A push-along toy needs a tyre that grips smooth indoor floors, carries up to 43 N and stays on its hub without glue. Measured from the wheel's middle plane, the rigid hub has a rim 36 mm in diameter out to ±9 mm and, between ±6.75 mm, a ridge 38.4 mm in diameter; the tyre may be at most 50 mm in diameter and 20 mm wide. Factory workers push it on by hand, 200,000 times a year.

Grip and a push-on fit both call for an elastic material, and TPE can be injection moulded like the rigid parts. The tyre is a hollow ring with two beads. They are 35.2 mm inside, so each is stretched 0.8 mm on the rim, and the hub's ridge stands between them and keeps the tyre from walking off. The hollow is 13.6 mm wide, just enough for the ridge.

Walls of about 2.6 mm carry the load, and the hollow saves about 5 cm³ against a solid ring. The tyre is 47.6 mm across and 18.8 mm wide, crowned by 0.8 mm so that it runs on its middle. Two staggered rows of 30 pockets, 0.6 mm deep, make the tread.

The pockets widen toward the shoulders and run out over them, so the mould needs no slides: its two halves part on the tyre's middle plane and draw along the axis. The core carries the tyre clear of both halves, and the tyre is then blown off it; the bead has to stretch from 17.6 to 20.9 mm radius, about a fifth, which TPE allows once no steel surrounds it.

CAD program (CadQuery, mm):

```python
"""Tyre. A hollow ring with two beads; two staggered rows of pockets run out over its shoulders."""

import cadquery as cq

TYRE_D, TYRE_W = 47.6, 18.8
TYRE_CROWN = 0.8
TYRE_SHOULDER_R = 1.6
TYRE_WALL = 2.6
TYRE_STRETCH = 0.8  # on the diameter
POCKETS = 30
POCKET_DEEP = 0.6
POCKET_NARROW, POCKET_WIDE, POCKET_R = 2.6, 3.3, 0.7
TREAD_RIB_W = 1.5
RIM_D = 36


def tread_section(sunk, wider, inner_r):
    """From inner_r out to the crowned tread, or to sunk beneath it."""
    r, half = TYRE_D / 2 - sunk, TYRE_W / 2 + wider
    drop = TYRE_CROWN * (2 * half / TYRE_W) ** 2
    outline = (
        cq.Sketch()
        .arc((r - drop, -half), (r, 0), (r - drop, half))
        .segment((r - drop, half), (inner_r, half))
        .segment((inner_r, half), (inner_r, -half))
        .segment((inner_r, -half), (r - drop, -half))
        .assemble()
    )
    if not wider:
        outline = outline.vertices(">X").fillet(TYRE_SHOULDER_R).reset()
        outline = outline.vertices("<X").fillet(0.5).reset()
    return outline


def ring(outline):
    """The outline turned about the tyre's axis."""
    return cq.Workplane("XZ").placeSketch(outline).revolve(360, (0, 0, 0), (0, 1, 0))


bead, hollow, half = (RIM_D - TYRE_STRETCH) / 2, TYRE_D / 2 - TYRE_WALL - POCKET_DEEP / 2, TYRE_W / 2 - TYRE_WALL

start, end = TREAD_RIB_W / 2, TYRE_W / 2 + 0.5
pocket_outline = (
    cq.Sketch()
    .polygon([
        (-POCKET_NARROW / 2, start),
        (POCKET_NARROW / 2, start),
        (POCKET_WIDE / 2, end),
        (-POCKET_WIDE / 2, end),
        (-POCKET_NARROW / 2, start),
    ])
    .vertices("<Y")
    .fillet(POCKET_R)
    .reset()
)
pocket = (
    cq.Workplane("YZ")
    .workplane(offset=hollow)
    .placeSketch(pocket_outline)
    .extrude(2 * TYRE_WALL)
    .cut(ring(tread_section(POCKET_DEEP, 1, bead)).rotate((0, 0, 0), (0, 0, 1), 180))
)

hollow_outline = (
    cq.Sketch()
    .polygon([
        (0, -half),
        (hollow - 0.4, -half),
        (hollow, 0),
        (hollow - 0.4, half),
        (0, half),
        (0, -half),
    ])
    .vertices(">>X[-2]")
    .fillet(1.2)
    .reset()
)

step = 360 / POCKETS
pockets = cq.Workplane().newObject([
    pocket.rotate((0, 0, 0), (1, 0, 0), 180 * row)
    .rotate((0, 0, 0), (0, 0, 1), (k + 0.1 + row / 2) * step)
    .val()
    for k in range(POCKETS)
    for row in (0, 1)
])

result = ring(tread_section(0, 0, bead)).cut(ring(hollow_outline)).cut(pockets)
```
